Datum: motor's flange face, z = 0, plus toward the output end.

- Servo motor shaft, 3000 rpm; 15 N m peak, 600 N across at z = 20, 100 N along.
- Output: 19 k6 × 40 mm; keyway 6 P9, 32 mm long, 3.5 to 3.6 mm deep; M6 centre thread.
- Front bearing: bore 20 mm, inner-ring rim 28.6 mm, z = −22 to −8.
- Front shield: bore 20.6 mm, z = −6 to −2. There is no oil seal; the narrow gap round the shaft stops splashes.
- Rotor core with end plates: bore 24 mm, z = −39 to −85, fitted from the rear. Its 4.9 mm key tabs reach to 10.4 mm from the axis.
- Fixed plate, bore 24.2 mm, z = −103 to −106.
- Rear bearing: bore 15 mm, inner-ring rim 21.4 mm, z = −106 to −117; fixed both ways.
- Resolver rotor: bore 9.52 mm, z = −121 to −137, with a flat 4.21 mm from the axis over its rear 10 mm, in line with the core's key. An M8 × 1 nut, 4 mm thick, clamps it.
- Nothing behind z = −145.
- 6,000 a year.

Every seat is round and on one axis, so the shaft is turned from C45 bar in two chuckings, and its seats are ground between centres. The keyway, the core's groove and the resolver's flat are milled.

The keyway is the weakest place. On the 15.45 mm circle left beside it, 600 N and 15 N m give 25 MPa of bending and 21 MPa of torsion, 44 MPa combined.

A 27 mm collar between z = −22 and −39 stops the front bearing on one side and the core on the other. From there the steps only get smaller, so core, bearing and resolver all slide on from the rear. The core seat is 24.06 mm for a press fit, with a 5 mm groove for the key tabs. It drops to a 23 mm neck, which runs free in the fixed plate.

A 19.5 mm shoulder stays within the rear bearing's inner ring; a circlip groove at z = −117 fixes the other side. The tail is 9.5 mm, with its flat on the groove's side, and ends at z = −143.

The part in FreeCAD (millimetres):

```python
"""Shaft."""

import math
import FreeCAD as App
import Part
from FreeCAD import Vector

SHIELD_L = 18
HOUSING_L = 96
CHAMFER = 0.5
PITCH = {2.5: 0.45, 3: 0.5, 4: 0.7, 5: 0.8, 6: 1}
DRILL_POINT = 140
FRONT_BEARING, REAR_BEARING = (20, 47, 14, 28.6), (15, 35, 11, 21.4)
FRONT_SEAT_D, REAR_SEAT_D = FRONT_BEARING[0] + 0.01, REAR_BEARING[0] + 0.01  # the top of k5
FRONT_BEARING_Z = -22  # its rear face, from the flange face
REAR_BEARING_Z = -3  # its rear face, from CAP_Z, where the rear cap meets the housing
CIRCLIP_GROOVE = 14.3
CIRCLIP_SLOT = 1.1
STACK_L = 40
STACK_Z = -62
CORE_BORE = 24
CORE_PRESS = 0.06
TAB_WAY_W = 5
TAB_WAY_Y = 10.2
BALANCE_T = 3
SHAFT_D, SHAFT_L, SHAFT_CHAMFER = 19, 40, 1
KEY_W, KEY_L, KEY_DEEP, KEY_Z = 6, 32, 3.55, 21  # 3.5 to 3.6 deep
KEY_FIT = (-0.042, -0.012)  # ISO 286 P9
KEYWAY_W = KEY_W + sum(KEY_FIT) / 2
CENTRE_D, CENTRE_TAP, CENTRE_DRILL = 9.6, 16, 21  # DIN 332 D M6
COLLAR_D, TAIL_NECK_D, TAIL_SHOULDER_D, TAIL_SHOULDER_L = 27, 23, 19.5, 0.8
TAIL_D = 9.5
TAIL_THREAD = 8
TAIL_L = 6
RELIEF_D = 6.6
RELIEF_W = 2
TAIL_CENTRE_D = 2.5
TAIL_FLAT_Y, TAIL_FLAT_L = 4.2, 11  # in line with the core's key groove, it clocks the resolver to the magnets: from the axis, and from the nut
RESOLVER_L = 16
RESOLVER_Z = -7
CAP_Z = -SHIELD_L - HOUSING_L
STACK_FRONT, STACK_BACK = STACK_Z + STACK_L / 2, STACK_Z - STACK_L / 2
COLLAR_Z = STACK_FRONT + BALANCE_T
CORE_SEAT_END = STACK_BACK - BALANCE_T - 1
CLAMP_Z = CAP_Z + REAR_BEARING_Z + REAR_BEARING[2]
TAB_WAY_END = CLAMP_Z - TAB_WAY_W / 2
CIRCLIP_Z = CAP_Z + REAR_BEARING_Z
TAIL_Z = CAP_Z + RESOLVER_Z
NUT_Z = TAIL_Z - RESOLVER_L
SHAFT_BACK = NUT_Z - TAIL_L


def tan(degrees):
    return math.tan(math.radians(degrees))


def half_section(points):
    """A profile of (radius, z) points, to be revolved about z."""
    corners = [Vector(r, 0, z) for r, z in points]
    return Part.Face(Part.makePolygon(corners + corners[:1]))


def tapped_hole(d, tap, drill):
    """A blind thread from z = 0 down, with the rest of its core hole and the drill's point."""
    core = (d - PITCH[d]) / 2
    profile = half_section([(0, 0), (d / 2, 0), (d / 2, -tap), (core, -tap), (core, -drill), (0, -drill - core / tan(DRILL_POINT / 2))])
    return profile.revolve(Vector(0, 0, 0), Vector(0, 0, 1), 360)


def slot(y, back, front, width):
    """A round-ended cutter along z, from y outwards; back and front are the centres of its ends."""
    r = width / 2
    edges = [
        Part.LineSegment(Vector(r, y, back), Vector(r, y, front)).toShape(),
        Part.Arc(Vector(r, y, front), Vector(0, y, front + r), Vector(-r, y, front)).toShape(),
        Part.LineSegment(Vector(-r, y, front), Vector(-r, y, back)).toShape(),
        Part.Arc(Vector(-r, y, back), Vector(0, y, back - r), Vector(r, y, back)).toShape(),
    ]
    return Part.Face(Part.Wire(edges)).extrude(Vector(0, KEY_W, 0))


def shaft_profile():
    """(radius, z) along the shaft, from its output end to its tail."""
    end, front, collar, core = SHAFT_D / 2, FRONT_SEAT_D / 2, COLLAR_D / 2, (CORE_BORE + CORE_PRESS) / 2
    shoulder, rear, groove, tail, relief, thread = (d / 2 for d in (TAIL_SHOULDER_D, REAR_SEAT_D, CIRCLIP_GROOVE, TAIL_D, RELIEF_D, TAIL_THREAD))
    neck, c = TAIL_NECK_D / 2, CHAMFER
    return [(end - SHAFT_CHAMFER, SHAFT_L), (end, SHAFT_L - SHAFT_CHAMFER), (end, 0), (front, 0), (front, FRONT_BEARING_Z),
            (collar - c, FRONT_BEARING_Z), (collar, FRONT_BEARING_Z - c), (collar, COLLAR_Z), (core, COLLAR_Z), (core, CORE_SEAT_END), (neck, CORE_SEAT_END - 2),
            (neck, CLAMP_Z + TAIL_SHOULDER_L + c), (neck - c, CLAMP_Z + TAIL_SHOULDER_L), (shoulder, CLAMP_Z + TAIL_SHOULDER_L), (shoulder, CLAMP_Z),
            (rear, CLAMP_Z), (rear, CIRCLIP_Z), (groove, CIRCLIP_Z),
            (groove, CIRCLIP_Z - CIRCLIP_SLOT), (rear, CIRCLIP_Z - CIRCLIP_SLOT), (rear, TAIL_Z + c), (rear - c, TAIL_Z), (tail, TAIL_Z),
            (tail, NUT_Z + RELIEF_W + tail - thread), (thread, NUT_Z + RELIEF_W), (relief, NUT_Z + RELIEF_W), (relief, NUT_Z), (thread, NUT_Z),
            (thread, SHAFT_BACK + 0.8), (thread - 0.8, SHAFT_BACK)]


profile = half_section([(0, SHAFT_L - CENTRE_D / 2 / tan(30)), (CENTRE_D / 2, SHAFT_L), *shaft_profile(),
                        (TAIL_CENTRE_D / 2, SHAFT_BACK), (0, SHAFT_BACK + TAIL_CENTRE_D / 2 / tan(30))])
shaft = profile.revolve(Vector(0, 0, 0), Vector(0, 0, 1), 360)
shaft = shaft.cut(tapped_hole(6, CENTRE_TAP, CENTRE_DRILL).translated(Vector(0, 0, SHAFT_L)))

key_reach = (KEY_L - KEYWAY_W) / 2
shaft = shaft.cut(slot(SHAFT_D / 2 - KEY_DEEP, KEY_Z - key_reach, KEY_Z + key_reach, KEYWAY_W))
shaft = shaft.cut(slot(TAB_WAY_Y, TAB_WAY_END, STACK_FRONT, TAB_WAY_W))  # it runs out at the rear of the neck
shaft = shaft.cut(slot(TAIL_FLAT_Y, NUT_Z, NUT_Z + TAIL_FLAT_L, TAB_WAY_W))

result = shaft.removeSplitter()
Part.show(result)
```
